- Covers the electronics of a palm-sized quadcopter, holds its camera and gives it its colour and gloss.
- Datum: floor under the craft's centre, x to the tail, z up, mm.
- Fixing: two posts, 2.8 across, at (0, ±18.2), tops at z 29.2. Screws 1.4 with 3.6 heads. Round each post it must press a grommet, 4.8 across, down to z 28.6. Two more posts, at (±18.2, 0), bear the same grommets under screw heads that reach z 29.4; the canopy must clear these.
- Four duct rings, centres (±30.05, ±30.05), outer radius 27.1, top at z 29.5.
- Lens: front at (-20.4, 0, 37.4), tilted up 12 degrees; bezel 10 x 2, M7 barrel. It screws from the front into a holder 8.6 square on a 12 mm square board, which must not turn.
- A 13 x 11 transmitter stands behind the camera. Together they give off 1.4 W.
- A thin aerial wire leaves at the side.
- Loads: nose-first knocks on the bezel.
- Nothing above z 50.
- Quantity: 30,000 a year.

ABS moulds with a glossy, coloured face, so no painting is needed. The wall is 0.95 mm to save mass.

The rim runs at z 29.7, 0.2 mm over the ducts, and falls to 28.6 at two ears that reach between them. Each ear has a recess, 3.1 mm wide and 0.6 deep, that drops over its post. Its underside presses the grommet, so one screw holds canopy and board. The heads sit in 3.9 mm seats. The grommet reaches in to y 15.8, so the rim's fall runs from y 12.2 to 15.7 (`RIM_FALL`) and the underside is flat from there outward. If the fall ended at y 17.5, about two fifths of the grommet's ring would be pressed too little or not at all. The ear's sides clear the ducts by over 0.5 mm there.

The bezel lies in a recess of the nose. Behind it a 1.2 mm wall stands between bezel and holder, so a knock goes into the shell and not into the camera board. Two ribs beside the holder keep it from turning while the lens is screwed in.

Two roof slots let warm air out and draw along z with the shell. Each flank has a window, and the aerial leaves through one of them. Windows and lens opening need slides; their floors and sides are shaped to let these draw straight out.

The part in build123d (millimetres):

```python
"""Canopy."""

import functools
import math
from build123d import *

POST_AT = 18.2  # board holes on a 25.7 square
POST_D = 2.8
POST_TOP = 28.6
SPIGOT_H, SPIGOT_PLAY = 0.6, 0.3  # the side posts stand higher, and locate the canopy's ears
SHUT_OFF = 3.5  # draft where the mould's halves meet
RIB_DRAFT = 0.6
CANOPY_WALL = 0.95  # the thinnest that fills in ABS
CANOPY = {
    26: [(-22.3, 0), (-22.3, 3.8), (-21.6, 6.6), (-17, 8), (-11, 10.4), (-6.6, 14.6), (-3.6, 23), (-3, 34), (0, 34), (3.2, 34), (3.8, 23), (6.2, 13.4), (13, 9.6), (21, 7.4), (26.5, 4.5), (27.3, 0)],
    29.5: [(-21.5, 0), (-21.5, 3.8), (-20.9, 6.5), (-16.6, 7.8), (-11, 10.1), (-6.4, 14.2), (-3.5, 20.5), (-2.9, 25), (0, 25), (3.1, 25), (3.7, 20.5), (6, 13), (12.8, 9.4), (20.7, 7.2), (26, 4.4), (26.7, 0)],
    32: [(-20.9, 0), (-20.9, 3.7), (-20.4, 6.4), (-16.3, 7.7), (-11, 9.7), (-6.4, 12.4), (-3.8, 15.2), (-2.8, 17.3), (0, 17.3), (2.8, 17.3), (3.6, 14.8), (5.8, 11.9), (12.5, 9.3), (20.5, 7.1), (25.3, 4.3), (26, 0)],
    34.5: [(-20.3, 0), (-20.3, 3.6), (-19.8, 6.3), (-16, 7.6), (-11.2, 9.1), (-7.2, 10.4), (-4.5, 11.1), (-2.4, 11.4), (-0.4, 11.4), (1.6, 11.3), (3.6, 11), (6.8, 9.9), (12.4, 8.1), (19.6, 6), (23, 3.9), (23.3, 0)],
    38: [(-19.6, 0), (-19.6, 3.5), (-19.1, 6.1), (-15.4, 7.4), (-11.2, 8.5), (-7.6, 9.4), (-5, 9.9), (-2.8, 10), (-0.8, 10), (1.2, 9.9), (3.4, 9.7), (6.4, 9.1), (11.8, 7.5), (17.6, 5.2), (19, 3.5), (19, 0)],
    41.5: [(-18.8, 0), (-18.8, 3.3), (-18.2, 5.6), (-14.8, 6.8), (-11.2, 7.8), (-8.2, 8.4), (-5.8, 8.6), (-3.8, 8.6), (-2, 8.4), (-0.2, 8.1), (1.8, 7.6), (4.6, 6.9), (8.2, 5.9), (11.8, 4.7), (13, 3.3), (13, 0)],
    43.8: [(-17.6, 0), (-17.5, 2.7), (-16.8, 4.7), (-14, 5.6), (-11.3, 6), (-9, 6.2), (-7, 6.2), (-5.2, 6.1), (-3.6, 6), (-2, 5.8), (-0.5, 5.5), (1.3, 5.2), (3.2, 4.8), (4.8, 4.2), (5.5, 2.8), (5.5, 0)],
    44.8: [(-13.4, 0), (-13.3, 1.6), (-12.8, 2.9), (-11.5, 3.6), (-10, 3.9), (-8.8, 4), (-7.7, 4), (-6.7, 4), (-5.7, 3.9), (-4.8, 3.8), (-3.9, 3.7), (-3, 3.5), (-2.2, 3.2), (-1.5, 2.7), (-1.2, 1.6), (-1.2, 0)],
    44.9: [(-9.8, 0), (-9.7, 0.5), (-9.5, 0.9), (-9.1, 1.2), (-8.6, 1.3), (-8.1, 1.4), (-7.7, 1.4), (-7.3, 1.4), (-6.9, 1.4), (-6.5, 1.4), (-6.1, 1.3), (-5.8, 1.2), (-5.5, 1), (-5.3, 0.7), (-5.2, 0.4), (-5.2, 0)],
}
RIM_Z, RIM_FALL = 29.7, (12.2, 15.7)  # the rim clears the ducts, and falls to the pressed grommets' height just before it meets them at the ears
EAR_TIP, EAR_LIP_Z, EAR_LIP_W = 24.1, 28, 4.4  # each ear ends in a lip that turns down between the ducts
CHIN_Z, CHIN_W, CHIN_LEAN = 28.2, 5.4, 0.5
SEAT_D, SEAT_Z, SEAT_BOSS_D, SCREW_CLEAR = 3.9, 30.1, 5.9, 1.6
CHEVRON = [(-10.7, 0), (-8.9, 3.6), (-6.7, 3.4), (-8.4, 0)]  # half of the front roof slot
ROOF_SLOT = [(-4.3, 0), (-3.3, 2.1), (6, 2.4), (17.8, 1.7), (17.8, 0)]  # half of the long roof slot
WINDOW = [(-5.3, 41.9), (2.6, 40.2), (-0.7, 34), (-3.9, 35.2)]  # in x and z
OPENING_ROUND = 0.4
LENS_RIM = [(5.7, -0.4), (6.1, -1.2), (6.2, -3)]  # the rim round the bezel: radius, and place along the lens
LENS_WALL, LENS_SEAT_Z, FOCUS_PLAY = 1.2, 31, 0.2  # a wall of the nose lies between bezel and holder, and takes a blow on the lens
STOP_X, STOP_T, STOP_Z = -10.9, 1.3, 34  # two ribs clock the lens holder
LENS_AT, LENS_TILT = (-20.4, 0, 37.4), 12
BEZEL_D = 10
BEZEL_L = 2
LENS_PLAY = 0.25
BARREL_D = 7
HOLDER_W = 8.6
HOLDER_BACK = 10.5
HOLDER_FRONT = BEZEL_L + FOCUS_PLAY + LENS_WALL
CAMERA_W = 12
GROMMET_D = 4.8
ABOVE = (Align.CENTER, Align.CENTER, Align.MIN)
LENS_PLANE = Plane(LENS_AT, x_dir=(0, -1, 0), z_dir=(-math.cos(math.radians(LENS_TILT)), 0, math.sin(math.radians(LENS_TILT))))


def both_sides(half):
    """A whole outline from its half on +y."""
    return [*half, *[(x, -y) for x, y in reversed(half) if y]]


def both_hands(half):
    """A whole section from its half on +x."""
    return [*half, *[(-x, y) for x, y in reversed(half) if x]]


def eased(points, t):
    """Place and heading at t (0 to 1) on the cubic B-spline span of four control points."""
    place = ((1 - t) ** 3, 3 * t ** 3 - 6 * t * t + 4, -3 * t ** 3 + 3 * t * t + 3 * t + 1, t ** 3)
    heading = (-(1 - t) ** 2, 3 * t * t - 4 * t, -3 * t * t + 2 * t + 1, t * t)
    return [sum((p * (w / scale_) for p, w in zip(points, weights)), Vector()) for weights, scale_ in ((place, 6), (heading, 2))]


@functools.cache
def canopy_skin(wall=0.0):
    """The canopy as one lofted solid, or the room that lies a wall inside it."""
    net = [[Vector(x, y, z) for x, y in both_sides(half)] for z, half in CANOPY.items()]
    net = [[a * 2 - b for a, b in zip(*net[:2])], *net, [b * 2 - a for a, b in zip(*net[-2:])]]
    count, spans, steps = len(net[0]), len(CANOPY) - 1, 2 if wall else 1
    contours = []
    for level in range(2 * spans + 1):
        span = min(level // 2, spans - 1)
        ring, climb = zip(*[eased([row[k] for row in net[span:span + 4]], level / 2 - span) for k in range(count)])
        points = []
        for k in range(count * steps):
            near, t = [(k // steps + i) % count for i in (-1, 0, 1, 2)], k % steps / steps
            place, along = eased([ring[i] for i in near], t)
            point = place - eased([climb[i] for i in near], t)[0].cross(along).normalized() * wall
            points.append(Vector(point.X, point.Y, place.Z - wall) if level in (0, 2 * spans) else point)
        contours.append(Wire([Edge.make_spline(points, periodic=True, parameters=list(range(len(points) + 1)))]))
    return Solid.make_loft(contours)


def under_canopy(reach=40):
    """All that lies under the canopy's rim."""
    with BuildPart() as part:
        with BuildSketch(Plane.YZ):
            Polygon(*both_hands([(reach, 0), (reach, POST_TOP), (RIM_FALL[1], POST_TOP), (RIM_FALL[0], RIM_Z)]), align=None)
        extrude(amount=reach, both=True)
        with BuildSketch(Plane.YZ.offset(-POST_AT - GROMMET_D / 2 + 1)):  # the chin reaches down between the front ducts
            Polygon(*both_hands([(CHIN_W / 2, CHIN_Z), (CHIN_W / 2 + CHIN_LEAN, RIM_Z)]), align=None)
        extrude(amount=-reach, mode=Mode.SUBTRACT)
        for side in (1, -1):  # and so do the ears' lips
            with BuildSketch(Plane.XZ.offset(-side * (EAR_TIP - CANOPY_WALL))):
                Polygon(*both_hands([(EAR_LIP_W / 2, EAR_LIP_Z), (EAR_LIP_W / 2 + CHIN_LEAN, POST_TOP)]), align=None)
            extrude(amount=reach, dir=(0, side, 0), mode=Mode.SUBTRACT)
    return part.part


def canopy_fittings():
    """What stands inside the shell: screw bosses, the ears' end walls, the lens seat and two ribs."""
    height = max(CANOPY) - POST_TOP
    with BuildPart() as part:
        with Locations((0, POST_AT, POST_TOP - 1), (0, -POST_AT, POST_TOP - 1)):
            Cone(SEAT_BOSS_D / 2, SEAT_BOSS_D / 2 + 0.15, 7, align=ABOVE)
        with Locations((0, EAR_TIP, POST_TOP), (0, -EAR_TIP, POST_TOP)):
            Box(4 * EAR_LIP_W, 2 * CANOPY_WALL, height)
        with BuildPart():
            with BuildSketch(Plane.XY.offset(STOP_Z)):
                with Locations((STOP_X, 0)):
                    with GridLocations(0, 2 * HOLDER_W + 3 * LENS_PLAY, 1, 2):
                        Rectangle(STOP_T, HOLDER_W)
            extrude(amount=max(CANOPY) - STOP_Z, taper=-RIB_DRAFT)
            split(bisect_by=LENS_PLANE.offset(FOCUS_PLAY - HOLDER_BACK), keep=Keep.TOP)
        with Locations(LENS_PLANE.offset(-HOLDER_FRONT)):
            with Locations((0, LENS_SEAT_Z - LENS_AT[2], 0)):
                Box(2 * BEZEL_D, height, 2 * HOLDER_FRONT, align=(Align.CENTER, Align.MIN, Align.MIN))
    return part.part


def canopy_top_openings():
    """Roof slots and screw seats, all along z."""
    with BuildPart() as part:
        for half, floor in ((CHEVRON, 42), (ROOF_SLOT, 35)):
            with BuildSketch(Plane.XY.offset(floor)) as slot:
                Polygon(*both_sides(half)[::-1], align=None)
                fillet([v for v in slot.vertices() if abs(v.Y) > 0.1 or v.X < 0], OPENING_ROUND)
            extrude(amount=max(CANOPY) + 2 - floor, taper=-SHUT_OFF)
        with Locations((0, POST_AT), (0, -POST_AT)):
            with Locations((0, 0, SEAT_Z)):
                Cone(SEAT_D / 2, SEAT_D / 2 + 0.15, 8, align=ABOVE)
            with Locations((0, 0, POST_TOP)):
                Cylinder(SCREW_CLEAR / 2, 2, align=ABOVE)
    return part.part


def canopy_window(side, reach=20):
    with BuildPart() as part:
        with BuildSketch(Plane.XZ.offset(-side * CAMERA_W / 2)) as window:
            Polygon(*WINDOW[::-1], align=None)
            fillet(window.vertices(), OPENING_ROUND)
        extrude(amount=reach, dir=(0, side, 0))
    return part.part


def ear_sockets():
    """A recess with a lead-in under each ear, for the top of its post."""
    radius = (POST_D + SPIGOT_PLAY) / 2
    with BuildPart() as socket:
        with BuildSketch(Plane.XZ):
            Polygon((0, 0), (radius + 0.3, 0), (radius, 0.3), (radius - 0.02, SPIGOT_H), (0, SPIGOT_H), align=None)
        revolve(axis=Axis.Z)
    return [Pos(0, y, POST_TOP) * socket.part for y in (POST_AT, -POST_AT)]


def lens_opening():
    """The bezel's recess, and the barrel's hole in the wall behind it; their floors run level, so that a slide draws out along x."""
    with BuildPart() as part:
        for diameter, back, length in ((BEZEL_D, HOLDER_FRONT - LENS_WALL, HOLDER_FRONT - LENS_WALL), (BARREL_D, HOLDER_FRONT, LENS_WALL)):
            radius, drop = (diameter + LENS_PLAY) / 2, length * math.tan(math.radians(LENS_TILT + 1)) / 2
            with BuildSketch(LENS_PLANE.offset(-back)):
                Circle(radius)
            with BuildSketch(LENS_PLANE.offset(length - back)):
                with Locations((0, -drop)):
                    Circle(radius + drop)
            loft()
    return part.part


@functools.cache
def canopy_outside():
    """The skin with the rim round the lens, cut off at the ears' tips."""
    skin = canopy_skin()
    with BuildPart() as part:
        with BuildSketch(Plane(LENS_AT, x_dir=LENS_PLANE.x_dir, z_dir=-LENS_PLANE.y_dir)):
            Polygon((0, LENS_RIM[-1][1]), *LENS_RIM[::-1], (0, LENS_RIM[0][1]), align=None)
        revolve(axis=Axis(LENS_AT, LENS_PLANE.z_dir))
        add(skin)
        Box(4 * EAR_TIP, 2 * EAR_TIP, 3 * max(CANOPY), mode=Mode.INTERSECT)
    return part.part


outside, room = canopy_outside(), canopy_skin(CANOPY_WALL) - canopy_fittings()
cuts = [room, under_canopy(), canopy_top_openings(), canopy_window(1), canopy_window(-1), lens_opening(), *ear_sockets()]
with BuildPart() as canopy:
    add(outside)
    for cut in cuts:
        add(cut, mode=Mode.SUBTRACT)

result = canopy.part
```
